Design the large gear between a robot's waist motor and its hollow reducer.

- Seat: a flange 90 mm across on the reducer's input gear, face at z = 0, with six M5 threads on circle 78 and a 66 mm spigot rising from it.
- Pinion: 24 teeth, module 2, 20° pressure angle, each tooth cut 0.1 mm thin, from z = 0 to 20; centre distance 108 mm.
- Above: a bearing retainer 112 mm across, underside at z = 18. Its four M4 screws lie on circle 100, with heads 7 mm across that reach down to z = 15.5. They are driven from below once the gear is on.
- Room: a chamber 178 mm across; the reducer ends at z = −10.
- Load: 50 N m at the motor's peak, both ways, at about 810 rpm, in grease.
- Backlash with the pinion: 0.15 to 0.25 mm.
- 300 a year.

The centre distance fixes the teeth: 2 × 108 / 2 − 24 = 84, so the wheel is 172 mm across and clears the chamber by 3 mm. At 50 N m the teeth carry 50 / 0.084 = 595 N. Over a width of 18 mm that is light in bending, and the flanks see about 480 MPa, which hardened and tempered 42CrMo4 stands.

The blank is turned from heat-treated bar, bore and face are ground, and the teeth are hobbed last on a mandrel in the bore. Nothing can warp them afterwards. Each tooth is cut 0.1 mm thin, as the pinion's are, and together that gives 0.2 mm of backlash.

Inside the rim the wheel is recessed to a web of 8 mm, 148 mm across, which makes room for its own screw heads and those of the retainer. Four 14 mm holes on circle 100 let the driver through. They stand 15° off the line of the M5 screws, which leaves 4.7 mm to the nearest head.

The model, in CadQuery:

```python
"""J1 wheel."""

import math
import cadquery as cq

LEAD_IN = 0.6  # chamfer at the mouth of a seat
M5_CLEARANCE = 5.5
RETAINER_CIRCLE = 100
GEAR_MODULE = 2
WHEEL_TEETH = 84
GEAR_BACKLASH = 0.1
WHEEL_WIDTH = 18
WHEEL_WEB = 8
WHEEL_BORE = 66
WHEEL_RECESS = 148
WHEEL_CIRCLE = 78
WHEEL_ACCESS_D, WHEEL_ACCESS_ANGLE = 14, 15  # holes in the web, through which the screws of the retainer are driven, past the flange of the reducer's input gear


def polar(r, angle):
    return r * math.cos(math.radians(angle)), r * math.sin(math.radians(angle))


def gear_outline(teeth):
    """Involute teeth of 20 degrees, the first on +x."""
    pitch_r, pressure = GEAR_MODULE * teeth / 2, math.radians(20)
    base, root, tip = pitch_r * math.cos(pressure), pitch_r - 1.25 * GEAR_MODULE, pitch_r + GEAR_MODULE
    involute = lambda a: math.tan(a) - a
    half = lambda r: math.degrees((math.pi * GEAR_MODULE / 2 - GEAR_BACKLASH) / (2 * pitch_r) + involute(pressure) - involute(math.acos(min(base / r, 1))))
    foot = root + 0.3 * GEAR_MODULE
    step = 360 / teeth
    outline = cq.Workplane("XY").moveTo(*polar(foot, -half(foot)))
    for k in range(teeth):
        middle = step * k
        outline = (
            outline
            .threePointArc(polar(pitch_r, middle - half(pitch_r)), polar(tip, middle - half(tip)))
            .lineTo(*polar(tip, middle + half(tip)))
            .threePointArc(polar(pitch_r, middle + half(pitch_r)), polar(foot, middle + half(foot)))
            .threePointArc(polar(root, middle + step / 2), polar(foot, middle + step - half(foot)))
        )
    return outline.close()


bore = (
    cq.Workplane("XZ")
    .polyline([
        (0, 0),
        (WHEEL_BORE / 2 + LEAD_IN, 0),
        (WHEEL_BORE / 2, LEAD_IN),
        (WHEEL_BORE / 2, WHEEL_WEB),
        (WHEEL_RECESS / 2 - 2, WHEEL_WEB),
        (WHEEL_RECESS / 2, WHEEL_WEB + 2),
        (WHEEL_RECESS / 2, WHEEL_WIDTH),
        (0, WHEEL_WIDTH),
    ])
    .close()
    .revolve(360, (0, 0), (0, 1))
)

# screws
screws = (
    cq.Workplane("XY")
    .polarArray(WHEEL_CIRCLE / 2, 0, 360, 6)
    .circle(M5_CLEARANCE / 2)
    .extrude(WHEEL_WEB + 0.5)
)

# driver's way to the retainer screws
access = (
    cq.Workplane("XY")
    .polarArray(RETAINER_CIRCLE / 2, WHEEL_ACCESS_ANGLE, 360, 4)
    .circle(WHEEL_ACCESS_D / 2)
    .extrude(WHEEL_WEB + 0.5)
)

wheel = gear_outline(WHEEL_TEETH).extrude(WHEEL_WIDTH).cut(bore).cut(screws).cut(access)

result = wheel
```
